Two of these hold a 0.15 kg camera quadcopter off the floor, one on each side. The body offers two seats per side, 37.4 mm from the craft's centre plane and 36.5 mm ahead of and behind its middle, each with an upright opening 5.2 mm across the craft and 3.6 mm along it, through 6 mm of plastic, free above. The camera hangs 32.5 mm below the seats and must stay well clear of grass. Allow for a fall of 0.5 m onto one side, which is 0.74 J. A beginner will break some, so a new one must go on by hand, without tools. We need 200,000 a year.

Hand fitting suggests pegs that snap in, and those settle the material. Each peg is split into two legs, 1.15 mm thick at the root, whose barbs overlap the opening by 0.5 mm a side. Bending a leg by that over 5.7 mm strains it by 1.5 x 1.15 x 0.5 / 5.7² = 2.7 %. PA6 takes this repeatedly, and its toughness suits the falls. The barbs' return faces slope, so a firm pull of about 30 N a peg, by estimate, gets the skid off again.

Legs and runner are one bow, 61 mm tall with its feet, which leaves 28.5 mm under the camera. The legs lean out to about 43 mm from the centre plane for a wider stance. Their section grows from 4.8 x 3 mm to about 9.9 x 4.2 mm at the seats, where the bending is greatest.

Two feet, 14.5 mm long, keep the runner off the floor. The skid is moulded lying on its side, with the parting along the bow. The 0.5 m fall is still to be tested.

CAD program (FreeCAD, mm):

```python
"""Skid."""

import math

import FreeCAD as App
import Part
from FreeCAD import Vector

SEAT_Z = 61
SKID_PATH = [(36.5, SEAT_Z), (36.5, 52), (36.6, 38), (36.6, 22), (36.2, 11), (33.5, 5.2), (28, 3.3), (15, 3.5), (0, 3.7)]
SKID_X = [(-10, 42.2), (3, 42.4), (20, 43), (35, 42.7), (50, 40.9), (SEAT_Z, 37.4), (70, 33)]
SKID_W, SKID_T = 4.8, 3
PEG_W, PEG_T, PEG_L, PEG_BARB, PEG_RETURN = 5, 3.4, 6, 0.6, 60  # split snap pegs, and the angle of their barbs' return
FOOT_Y, FOOT_L, FOOT_W = 28.7, 14.5, 4.2
PEG_AT = (SKID_X[-2][1], SKID_PATH[0][0])


def curve(table, x):
    """The value at x on a smooth curve through a table, level at both ends."""
    xs = [row[0] for row in table]
    x = min(max(x, xs[0]), xs[-1])
    k = min(sum(v <= x for v in xs), len(xs) - 1)
    rates = [0, *((b[1] - a[1]) / (b[0] - a[0]) for a, b in zip(table, table[1:])), 0]
    p, q = (2 * a * b / (a + b) if a * b > 0 else 0 for a, b in (rates[k - 1:k + 1], rates[k:k + 2]))
    h = xs[k] - xs[k - 1]
    t = (x - xs[k - 1]) / h
    return (1 + 2 * t) * (1 - t) ** 2 * table[k - 1][1] + t * t * (3 - 2 * t) * table[k][1] + h * t * (1 - t) * ((1 - t) * p - t * q)


def strand(centre, z_dir, width, height, full=2.6):
    """A rounded section, fuller than an ellipse."""
    x_dir = Vector(1, 0, 0)
    y_dir = z_dir.cross(x_dir)
    turns = [math.radians(30 * k) for k in range(12)]
    bulge = lambda v: math.copysign(abs(v) ** (2 / full), v)
    points = [centre + x_dir * (width / 2 * bulge(round(math.sin(t), 9))) + y_dir * (height / 2 * bulge(round(math.cos(t), 9))) for t in turns]
    spline = Part.BSplineCurve()
    spline.interpolate(Points=points, PeriodicFlag=True, Parameters=[float(k) for k in range(13)])
    return Part.Wire([spline.toShape()])


def foot_section(x, inset):
    """The foot's trapezoid at x, drawn in by inset on every side."""
    lean = math.radians(80)
    low, high = inset, 3.8 - inset
    a, b = (FOOT_L / 2 - z / math.tan(lean) - inset / math.sin(lean) for z in (low, high))
    points = [Vector(x, FOOT_Y - a, low), Vector(x, FOOT_Y + a, low), Vector(x, FOOT_Y + b, high), Vector(x, FOOT_Y - b, high)]
    return Part.makePolygon(points + points[:1])


def make_skid():
    """The skid on the +x side; the other is the same, turned."""
    spline = Part.BSplineCurve()
    spline.interpolate(Points=[Vector(0, y, z) for y, z in SKID_PATH], InitialTangent=Vector(0, 0, -1), FinalTangent=Vector(0, -1, 0))
    path, sections = spline.toShape(), []
    for k in range(17):
        u = path.getParameterByLength(path.Length * k / 16)
        p = path.valueAt(u)
        flare, root = max(p.z - 28, 0) ** 2 / 440, max(p.z - 40, 0) ** 2 / 170
        sections.append(strand(Vector(curve(SKID_X, p.z), p.y, p.z), path.tangentAt(u), SKID_W + flare + root, SKID_T + flare / 2, 3))
    skid = Part.makeLoft(sections, True, False, False, 8)

    # foot, tapered 1 degree to both sides of its middle
    x, inset = SKID_X[1][1], FOOT_W / 2 * math.tan(math.radians(1))
    foot = Part.makeLoft([foot_section(x - FOOT_W / 2, inset), foot_section(x, 0), foot_section(x + FOOT_W / 2, inset)], True, True)

    # snap peg
    half, slope = PEG_T / 2, 1 / math.tan(math.radians(PEG_RETURN))
    catch = PEG_L - 0.1 * slope
    leg = [(half, -0.5), (half, catch), (half + PEG_BARB, catch + PEG_BARB * slope), (half + PEG_BARB, catch + 0.7), (half - 0.35, catch + 2.3), (0.8, catch + 2.3), (0.55, 0.6)]
    outline = leg + [(-y, z) for y, z in leg[::-1]]
    points = [Vector(PEG_AT[0] - PEG_W / 2, PEG_AT[1] + y, SEAT_Z + z) for y, z in outline]
    peg = Part.Face(Part.makePolygon(points + points[:1])).extrude(Vector(PEG_W, 0, 0))

    skid = skid.fuse(foot).fuse(peg)
    return skid.fuse(skid.mirror(Vector(0, 0, 0), Vector(0, 1, 0)))


result = make_skid()
Part.show(result)
```
